One of two cheeks that hold a car-charging plug on a robot's flange, this part lies with its inner face 32 mm from the tool's centre plane and ties six neighbours together. From the tool's datum, x forward along the plug and z up, it meets a flange block with M4 at (-6.6, -33.4), (9.1, -10.2) and (24.7, 13.0), a backstop with M4 at (70, 20) and (70, 40), a plug clamp with M4 at (114, 11) and (122, 11), the plug's own M3 lug at (166, 3), a shield whose M4 screw passes to the backstop at (70, 8), and a flap opener whose two M4 screws come from outside at (32, -34) and (72, -45) and need threads here. It takes half of a 140 N push and the opener's 108 N reaction, 35 mm outside its face, in all weathers; 60 a year.

Six neighbours bolt to one plane, so a flat plate does the work, and at 60 a year laser cutting needs no tool. The outline, about 195 mm long and 102 mm high, simply wraps the holes: deep at the rear, where flange block and opener sit, and slim beside the plug.

Sheet of 3 mm is too thin for a good M4 thread. The opener's screws therefore go into rivet nuts in 6 mm holes, and all the others pass through into thicker neighbours.

The slim front end would bend sideways easily. From x = 126 to 180 its lower edge is folded outward into a 17 mm flange, away from the plug. The inside radius equals the thickness, which 5052-H32 takes without cracking. A 4 mm relief slot ends the fold, so the metal doesn't tear there. The M3 hole lies close to the bend and is drilled after folding, or it would be pulled oval.

CAD program (CadQuery, mm):

```python
"""Near side plate."""

import math
import cadquery as cq

RIVET_NUTS = {4: (6, 10), 5: (7, 12)}  # thread: hole and length
CAP_CEILING = 73
BEND = 56
STRETCH_REACH, SHORT_PITCH_REACH, SHORT_YAW_REACH = 13.5, 16, 16
LONG_PITCH_REACH, LONG_YAW_REACH = 36, 27
SEAT_LAP = 5
SADDLE = 4  # the long stage's two discs have their lower seats sunk so much further
TOOL_AT = (95.5, -306.5)  # from the wrist's axis
CONE_TO = 58
TOOL_W = 64
BLOCK_T = 14
BLOCK_SCREW_AT = 28
SIDE_T = 3
PLUG_REAR = 74
PLUG_LUG_AT = (166, 3)
CLAMP_SIDE_SCREWS = [(114, 11), (122, 11)]
BACKSTOP_T = 8
BACKSTOP_SCREW_Z = (20, 40)
SIDE_OUTLINE = [(-17, -38), (41, 47), (100, 47), (116, 35), (180, 35), (180, -8), (122, -8), (117, -48), (74, -55), (30, -45), (-2, -44)]
SIDE_FLANGE, BEND_RELIEF = ((126, 180), -8, 17), (4, 2)  # its ends, underside and width
SHIELD_SCREW_Z = 8
CRADLE_SCREWS = [(32, -34), (72, -45)]
CLEARANCE = {3: 3.4, 4: 4.5}


def up(z):
    return cq.Location((0, 0, z))


# The discs hang below the wrist's axis
MIDDLE_DISC = up(3 * SEAT_LAP - CAP_CEILING - 2 * (STRETCH_REACH + SHORT_PITCH_REACH + SHORT_YAW_REACH))
PITCH_TIER = up(-LONG_PITCH_REACH) * cq.Location((0, 0, 0), (0, 1, 0), -BEND / 2) * up(SEAT_LAP - LONG_PITCH_REACH)
UPPER_SEATS = MIDDLE_DISC * PITCH_TIER * up(SADDLE)
LOWER_SEATS = UPPER_SEATS * up(SEAT_LAP - 2 * LONG_YAW_REACH) * up(SADDLE)
TOOL_DISC = LOWER_SEATS * PITCH_TIER
CONE = TOOL_DISC * up(LONG_PITCH_REACH - SEAT_LAP) * cq.Location((0, 0, 0), (1, 0, 0), 180)
FLANGE = CONE * up(CONE_TO)

SIDE_Y = TOOL_W / 2
BLOCK_AT = cq.Location((-TOOL_AT[0], 0, -TOOL_AT[1])) * FLANGE
BLOCK_SIDE_SCREWS = []
for x in (-BLOCK_SCREW_AT, 0, BLOCK_SCREW_AT):
    p = (BLOCK_AT * cq.Location((x, 0, BLOCK_T / 2))).toTuple()[0]
    BLOCK_SIDE_SCREWS.append((p[0], p[2]))
BACKSTOP_SCREWS = [(PLUG_REAR - BACKSTOP_T / 2, z) for z in BACKSTOP_SCREW_Z]
SHIELD_SCREW = (BACKSTOP_SCREWS[0][0], SHIELD_SCREW_Z)

# Beside the plug its lower edge is folded outward. The near one also carries the opener and the shield.
(rear, front), low, width = SIDE_FLANGE
outer = -(SIDE_Y + SIDE_T)
fold = low + 2 * SIDE_T
inner_face = cq.Workplane("XZ", origin=(0, -SIDE_Y, 0))

plate = (
    cq.Workplane("XZ", origin=(0, -SIDE_Y, 0))
    .polyline(SIDE_OUTLINE)
    .close()
    .extrude(SIDE_T)
    .edges("|Y")
    .fillet(3)
)

# Room for the fold, and the bend relief at its rear end
plate = plate.cut(
    cq.Workplane("XY")
    .box(front - rear + BEND_RELIEF[0], -outer, fold - low + 10, centered=False)
    .translate((rear - BEND_RELIEF[0], outer, low - 10))
)
plate = plate.cut(
    cq.Workplane("XZ")
    .center(rear - BEND_RELIEF[0] / 2, fold)
    .slot2D(4 * BEND_RELIEF[1], BEND_RELIEF[0], 90)
    .extrude(-outer)
)

# The folded flange, drawn as (y, z)
bend_y = outer - SIDE_T
c = math.sqrt(0.5)
flange = (
    cq.Workplane("YZ", origin=(rear, 0, 0))
    .moveTo(-SIDE_Y - width, low)
    .lineTo(bend_y, low)
    .threePointArc((bend_y + 2 * SIDE_T * c, fold - 2 * SIDE_T * c), (-SIDE_Y, fold))
    .lineTo(outer, fold)
    .threePointArc((bend_y + SIDE_T * c, fold - SIDE_T * c), (bend_y, low + SIDE_T))
    .lineTo(-SIDE_Y - width, low + SIDE_T)
    .close()
    .extrude(front - rear)
)
plate = plate.union(flange)

# Screw and rivet nut holes
for points, d in (
    (BLOCK_SIDE_SCREWS + BACKSTOP_SCREWS + CLAMP_SIDE_SCREWS, CLEARANCE[4]),
    ([PLUG_LUG_AT], CLEARANCE[3]),
    ([SHIELD_SCREW], CLEARANCE[4]),
    (CRADLE_SCREWS, RIVET_NUTS[4][0]),
):
    plate = plate.copyWorkplane(inner_face).pushPoints(points).circle(d / 2).cutBlind(SIDE_T)

result = plate
```
